Each flank of our outdoor axis's beam has a groove with two roller tracks, one on its floor and one under its roof. Grit and snow settle in it. Design a part for the carriage's ends that clears both tracks ahead of the rollers, at up to 6.25 m/s and without drag.

Coordinates in the cross-section: y from the beam's middle, z from its underside.

- Groove: back wall at y = 40, floor at z = 19.5, roof at z = 54.5, open at y = 57.
- Tracks: in slots 11.6 mm wide and 1.2 mm deep, in floor and roof, both centred on y = 48.5.
- Carriage end face: from y = 58 to 69 and z = 18 to 83, with M2.5 threads at y = 61.5, z = 26 and 52. Another part occupies it above z = 65.

It is needed on both sides and at both ends: 800 a year.

One plate can fill the groove and serve both tracks, so I cut it as a single flat piece from 1.5 mm 316 sheet by laser. Being flat, it fits either side of the beam when turned over. Stainless sheet stands up to ice and needs no mould.

It keeps 0.8 mm from the groove's back wall, floor and roof. Two tongues, each 10.6 mm wide, reach 0.7 mm into the slots above and below. They stop 0.5 mm short of the tracks: close enough to push off snow and coarse grit, but with no rubbing. Fine dust will pass.

Outside the groove the plate runs on to y = 64.5, over the carriage's end face, where two 2.9 mm holes take the screws. There it rises to z = 57, 5 mm above the upper screw's centre. The step beside the beam's ledge also keeps 0.8 mm. The screws sit 26 mm apart, which keeps the plate from turning into a track.

The model, in CadQuery:

```python
"""Lower wiper, drawn flat: X is the cross-section's y, Y is its z, and Z runs along the beam, through the sheet."""

import cadquery as cq

CLEAR = {2.5: 2.9, 3: 3.4, 4: 4.5, 5: 5.5, 6: 7}  # clearance hole for each metric screw
BEAM_Y = 57
FOOT_Z, FLANK_Y = 19.5, 40
LEDGE_Z0 = 54.5
EDGE_R = 1
ROOT_R = 1.5
STRIP_MOUTH, STRIP_LIP, STRIP_PLAY = 11.6, 1, 0.2
TRACK_DEPTH = STRIP_LIP + STRIP_PLAY
CAR_Y = 69
CAR_T = 11
WIPER_T = 1.5
WIPER_GAP = 0.8
TONGUE_GAP = 0.5
LOWER_WIPER_Y = 64.5
LOWER_WIPER_Z = 57
WIPER_SIDE_SCREWS = [(61.5, 26), (61.5, 52)]
ROLLER_W = 10
RECESS_DEPTH = 4.5
SPACER_T = 4.5
LAND = CAR_T - RECESS_DEPTH
SIDE_SEAT = CAR_Y - RECESS_DEPTH
BEARING_END = LAND + SPACER_T + ROLLER_W
TRACK_Y = SIDE_SEAT - BEARING_END + ROLLER_W / 2


def tongue(middle, face, way):
    """The corners (along the face, off it) of a wiper's tongue that reaches into a strip's slot; way points out of the beam."""
    half = STRIP_MOUTH / 2 - TONGUE_GAP
    a, b = middle - half, middle + half
    root, tip = face + way * WIPER_GAP, face - way * (TRACK_DEPTH - TONGUE_GAP)
    return [(a, root), (a, tip), (b, tip), (b, root)][::way]


LOWER_WIPER_OUTLINE = [
    (FLANK_Y + WIPER_GAP, FOOT_Z + WIPER_GAP),
    *tongue(TRACK_Y, FOOT_Z, 1),
    (LOWER_WIPER_Y, FOOT_Z + WIPER_GAP),
    (LOWER_WIPER_Y, LOWER_WIPER_Z),
    (BEAM_Y + WIPER_GAP, LOWER_WIPER_Z),
    (BEAM_Y + WIPER_GAP, LEDGE_Z0 - WIPER_GAP),
    *tongue(TRACK_Y, LEDGE_Z0, -1),
    (FLANK_Y + WIPER_GAP, LEDGE_Z0 - WIPER_GAP),
]

wiper = cq.Workplane("XY").polyline(LOWER_WIPER_OUTLINE).close().extrude(WIPER_T)
wiper = wiper.edges("|Z").edges("<X").fillet(ROOT_R)
wiper = wiper.edges("|Z").filter(lambda e: e.Center().x > BEAM_Y).fillet(EDGE_R)

result = (
    wiper.faces(">Z")
    .workplane(origin=(0, 0, 0))
    .pushPoints(WIPER_SIDE_SCREWS)
    .hole(CLEAR[2.5])
)
```
